A rack case is supported only along its sides, and its thin floor carries four 18 kg battery modules. This piece holds up the floor's middle.

Datum: x from centre, y from the case's rear face, z from its underside.

- Load: half the modules' weight, about 350 N, spread along the depth.
- It stands between floor (z 1.2), cover (z 128.8), bulkhead (y 44) and front post (y 633.8).
- The modules' tracks leave x -7.6 to 7.6 free. Under the cover there is also room to x -18 as far as y 465.
- Within that gap, the bulkhead's own foot, 1.2 mm thick, lies on the floor from y 44 to 61. Behind the post, at x 0, z 16 and 114, stand the doors' nuts and screws, about 8 mm across and reaching back to y 617.
- 3.3 mm holes in the neighbours: floor x 0, y 110, 270, 430 and 590; front frame's foot x 0, y 623; cover x -9.5, y 182 and 440; post x 0, z 30, 65 and 100; bulkhead x 0, z 25, 65 and 105.
- Indoors, out of sight; 4,000 a year.

The narrow gap suits a deep, thin web. With 1.2 mm sheet and a height of about 120 mm, the web alone bends by less than 0.1 mm under 350 N over its 590 mm length, so thickness is not the issue; joining it to its neighbours is.

I use galvanised DX51D, turret punched and folded, which needs no paint inside the case. The web stands at one edge of the gap, x 5.8 to 7. All four flanges turn the same way, across the centreline, to reach the neighbours' holes. The foot runs almost the full depth. The top flange reaches x -16.5 and stops at y 455, before the room under the cover ends. The end flanges take three rivets each and pass the load to bulkhead and post.

CAD program (FreeCAD, mm):

```python
"""Divider."""

import math

import FreeCAD as App
import Part
from FreeCAD import Vector

HEIGHT = 130
DEPTH = 635
T = 1.2
MID = HEIGHT / 2
SEAM = 615
RIVET_HOLE = 3.3
DIVIDER_RIVET_X, DIVIDER_RIVET_Y = -9.5, (182, 440)
POST_RIVET_Z = 35
DIVIDER_X, DIVIDER_Y = 7, (66, 455)
STOP_Y = 44  # face of the bulkhead
RIB_Y = range(110, 591, 160)
GUIDE_RIVET_Y = 623

COVER_RIVETS = [(DIVIDER_RIVET_X, y) for y in DIVIDER_RIVET_Y]
FLOOR_RIVETS = [(0, y) for y in (*RIB_Y, GUIDE_RIVET_Y)]
POST_RIVETS = [(0, MID + k * POST_RIVET_Z) for k in (-1, 0, 1)]
SPINE_RIVETS = [(0, MID + z) for z in (-40, 0, 40)]  # divider to bulkhead


def point(axis, x, v, along):
    """Point at x and v in the plane across an axis, at a distance along it."""
    return Vector(x, along, v) if axis == "y" else Vector(x, v, along)


def folded(axis, span, flange_x, flange, end, t=T):
    """Sheet that runs along an axis over span, folded at inner radius t.

    The flange has its outer face at flange and reaches out to flange_x; the web runs from there to end.
    """
    s = t if end > flange else -t
    bend_x, bend_v = DIVIDER_X - 2 * t, flange + 2 * s
    c = math.sqrt(0.5)

    def p(x, v):
        return point(axis, x, v, span[0])

    outer = Part.Arc(
        p(bend_x, flange),
        p(bend_x + 2 * t * c, bend_v - 2 * s * c),
        p(DIVIDER_X, bend_v),
    )
    inner = Part.Arc(
        p(DIVIDER_X - t, bend_v),
        p(bend_x + t * c, bend_v - s * c),
        p(bend_x, flange + s),
    )
    web = Part.makePolygon([
        p(DIVIDER_X, bend_v),
        p(DIVIDER_X, end),
        p(DIVIDER_X - t, end),
        p(DIVIDER_X - t, bend_v),
    ])
    lip = Part.makePolygon([
        p(bend_x, flange + s),
        p(flange_x, flange + s),
        p(flange_x, flange),
        p(bend_x, flange),
    ])
    wire = Part.Wire([outer.toShape(), *web.Edges, inner.toShape(), *lip.Edges])
    return Part.Face(wire).extrude(point(axis, 0, 0, span[1] - span[0]))


def holes(axis, start, points, d, depth=4):
    return [
        Part.makeCylinder(d / 2, depth, point(axis, x, v, start), point(axis, 0, 0, 1))
        for x, v in points
    ]


front = DEPTH - T
post = (MID - POST_RIVET_Z - 6, MID + POST_RIVET_Z + 6)

divider = folded("y", (DIVIDER_Y[0], front - 2 * T), -DIVIDER_X, T, HEIGHT - 6)
divider = divider.fuse(folded("y", DIVIDER_Y, DIVIDER_RIVET_X - DIVIDER_X, HEIGHT - T, MID))
divider = divider.fuse(folded("z", post, -DIVIDER_X, front, SEAM))
divider = divider.fuse(folded("z", (8, HEIGHT - 8), -DIVIDER_X, STOP_Y, DIVIDER_Y[0] + 10))
divider = divider.cut(
    holes("z", HEIGHT - 4, COVER_RIVETS, RIVET_HOLE)
    + holes("z", 0, FLOOR_RIVETS, RIVET_HOLE)
    + holes("y", DEPTH - 4, POST_RIVETS, RIVET_HOLE)
    + holes("y", STOP_Y - T, SPINE_RIVETS, RIVET_HOLE)
)

result = divider.removeSplitter()
Part.show(result)
```
